This plate carries a 370 kg mulching head and lets it tilt 6° each way, and no further. Take the tilt axis as datum, y across and z up.

A 70 mm pin is welded in at the axis, with a 150 mm collar, 20 mm thick, welded round it on the front face. On the rear face the 96 mm flange of the pin's bronze bush bears round it. Two fixed 50 mm studs stand at y ±280, z 0, and pass through the plate; 80 mm bronze washers bear on both its faces round them. When a skid strikes a stump, each stud pushes fore or aft with 17.5 kN. The studs are also the tilt's end stops.

The head bolts on in front with four M16 at y ±200, z ±110. Its own plate covers y ±235, z −138 to 156, with a 174 mm hole round the collar. The tilt cylinder's 40 mm stud is welded in at y −100, z 118, and takes 13 kN of pull and 19 kN of push. Mud, shock, outdoor life. 60 a year.

The stumps' blows decide the thickness. A stud's 17.5 kN acts 80 mm outside the bolt line, 1.4 kN·m. The section there is 294 mm high less two bolt holes, so 20 mm of S355 sees about 81 MPa, with plenty in hand for shock.

The middle matches the head's own plate. Wings reach out to y ±340, so that the washers bear on plate beyond the studs, and taper at their ends.

Each stud runs in an arc slot on the 280 mm radius. The slot is 52 mm wide for the 50 mm stud, and its end centres lie at 5.8°. The last 1 mm of play is 0.2°, so the stud meets the slot's end at 6°.

Pin and cylinder stud get 0.3 mm of clearance for welding, and the M16 bolts 17.5 mm holes. It is one flat laser-cut piece; the faces under the washers and the bush's flange are masked from the powder coat. The pin is welded at the front only, by way of its collar, as a bead behind would foul the flange.

The model, in CadQuery:

```python
"""Mount plate. The ends of the slots in its wings meet the guide studs at the ends of the tilt."""

import math
import cadquery as cq

CLEAR = {3: 3.4, 4: 4.5, 5: 5.5, 6: 6.6, 8: 9, 10: 11, 12: 13.5, 14: 15.5, 16: 17.5}
TILT_RANGE = 6
TILT_PIN_D = 70
STUD_DS = (25, 40)
MOUNT_T = 20
MOUNT_BOLTS = [(y, z) for y in (-200, 200) for z in (-110, 110)]
TILT_TIP = (-100, 118)
GUIDE_R = 280
GUIDE_D = 50
GUIDE_SLOT = 52
WING_Y = 340
WING_Z = 62


def sin(degrees):
    return math.sin(math.radians(degrees))


def cos(degrees):
    return math.cos(math.radians(degrees))


def step_from(point, length, degrees):
    return (point[0] + length * cos(degrees), point[1] + length * sin(degrees))


MOUNT_CORNERS = [(235, -138), (235, 156)]

low, high = MOUNT_CORNERS
half = [low, (WING_Y, -WING_Z), (WING_Y, WING_Z), high]
reach = TILT_RANGE - math.degrees((GUIDE_SLOT - GUIDE_D) / 2 / GUIDE_R)

plate = (
    cq.Workplane("YZ")
    .polyline(half + [(-y, z) for y, z in half[::-1]])
    .close()
    .extrude(MOUNT_T)
    .edges("|X and (<Z or >Z)")
    .fillet(20)
    .edges("|X and (<Y or >Y)")
    .fillet(30)
)

inner, outer = GUIDE_R - GUIDE_SLOT / 2, GUIDE_R + GUIDE_SLOT / 2
for middle in (0, 180):
    start, end = middle - reach, middle + reach
    start_tip = step_from(step_from((0, 0), GUIDE_R, start), GUIDE_SLOT / 2, start - 90)
    end_tip = step_from(step_from((0, 0), GUIDE_R, end), GUIDE_SLOT / 2, end + 90)
    slot = (
        cq.Workplane("YZ")
        .moveTo(*step_from((0, 0), inner, start))
        .threePointArc(step_from((0, 0), inner, middle), step_from((0, 0), inner, end))
        .threePointArc(end_tip, step_from((0, 0), outer, end))
        .threePointArc(step_from((0, 0), outer, middle), step_from((0, 0), outer, start))
        .threePointArc(start_tip, step_from((0, 0), inner, start))
        .close()
        .extrude(MOUNT_T)
    )
    plate = plate.cut(slot)

for d, points in (
    (TILT_PIN_D + 0.3, [(0, 0)]),
    (STUD_DS[1] + 0.3, [TILT_TIP]),
    (CLEAR[16], MOUNT_BOLTS),
):
    plate = plate.cut(cq.Workplane("YZ").pushPoints(points).circle(d / 2).extrude(MOUNT_T))

result = plate
```
